The pinion sits on the motor shaft of a micro servo and starts its reduction train. The motor runs at 31,000 rpm free and, after losses in lead and board, stalls at 3.1 mN m.

Heights are from the pinion's underside. The shaft is 0.8 mm in diameter and ends at z 0.9. A flat leaves 0.7 mm across it, from z 0.1 to the end. The driven wheel has 35 teeth, module 0.2, 20°, profile shift −0.4; it is 4.4 mm away and covers z 0.15 to 0.65.

The lowest 0.05 mm lies inside a 2.5 mm hole, and the motor's nose is 0.25 mm below. Another wheel, 6.84 mm across and on the driven wheel's axis, passes overhead at z 1.65. The space is greased and dry. One per servo, 200,000 servos a year.

A 35-tooth wheel at 4.4 mm leaves 9 teeth for the pinion. So few teeth need a profile shift of +0.4, which raises the root to 1.46 mm and leaves about 0.32 mm of wall round the bore. The tip is 2.34 mm, inside the 2.5 mm hole.

The bore is a D, 0.82 mm with 0.72 mm across the flat. The flat carries the torque, and the 0.02 mm of play leaves a film for adhesive; a press fit would stretch the thin wall. A 0.1 mm lead-in at the underside clears the end of the shaft's flat.

Tooth load at stall is only 3.1 / 0.9 = 3.4 N, but these teeth mesh more often than any others in the train. The pinion is metal injection moulded in 16MnCr5, broached and case hardened. Its 0.9 mm length covers the wheel's 0.5 mm face with room above and below, and gives the bond more area.

CAD program (CadQuery, mm):

```python
"""Motor pinion."""

import math
import cadquery as cq

MODULE, TEETH = 0.2, 9
PRESSURE_ANGLE, SHIFT, TOPPING = 20, 0.4, 0.05  # in modules: pinions are shifted out and topped for a wider tip land
MOTOR_SHAFT = 0.8
PINION_L, PINION_FLAT, PINION_PLAY, PINION_LEAD = 0.9, 0.7, 0.02, 0.1  # it is bonded on a flat of the motor's shaft, down to the flat's end


def polar(radius, angle):
    return radius * math.cos(angle), radius * math.sin(angle)


def tip_diameter(module, teeth, shift):
    return module * (teeth + 2 + 2 * shift)


def root_diameter(module, teeth, shift):
    return module * (teeth - 2.5 + 2 * shift)


def gear_outline(module, teeth, shift, topping=0.0):
    """Involute teeth with round roots. A tooth points along +x."""
    alpha = math.radians(PRESSURE_ANGLE)
    base = module * teeth / 2 * math.cos(alpha)
    tip, root = tip_diameter(module, teeth, shift - topping) / 2, root_diameter(module, teeth, shift) / 2

    def half(radius):
        roll = math.acos(min(1, base / radius))
        return (math.pi / 2 + 2 * shift * math.tan(alpha)) / teeth + math.tan(alpha) - alpha - math.tan(roll) + roll

    foot = root + 0.25 * module
    start = max(base, foot)
    radii = [start + (tip - start) * k / 4 for k in range(5)]
    pitch = 2 * math.pi / teeth
    outline = cq.Workplane("XY").moveTo(*polar(foot, -half(start)))
    for k in range(teeth):
        middle = k * pitch
        rising = [polar(r, middle - half(r)) for r in radii]
        falling = [polar(r, middle + half(r)) for r in reversed(radii)]
        if foot < base:
            outline = outline.lineTo(*rising[0])
        outline = (
            outline.spline(rising[1:], includeCurrent=True)
            .threePointArc(polar(tip, middle), falling[0])
            .spline(falling[1:], includeCurrent=True)
        )
        if foot < base:
            outline = outline.lineTo(*polar(foot, middle + half(base)))
        outline = outline.threePointArc(polar(root, middle + pitch / 2), polar(foot, middle + pitch - half(start)))
    return outline.close()


def d_outline(d, across):
    """A round with a flat on its +x side."""
    x = across - d / 2
    y = math.sqrt((d / 2) ** 2 - x**2)
    return cq.Workplane("XY").moveTo(x, -y).lineTo(x, y).threePointArc((-d / 2, 0), (x, -y)).close()


bore = MOTOR_SHAFT + PINION_PLAY
result = (
    gear_outline(MODULE, TEETH, SHIFT, topping=TOPPING)
    .extrude(PINION_L)
    .cut(d_outline(bore, PINION_FLAT + PINION_PLAY).extrude(PINION_L))
    .cut(cq.Workplane(obj=cq.Solid.makeCone(bore / 2 + PINION_LEAD, bore / 2, PINION_LEAD)))
)
```
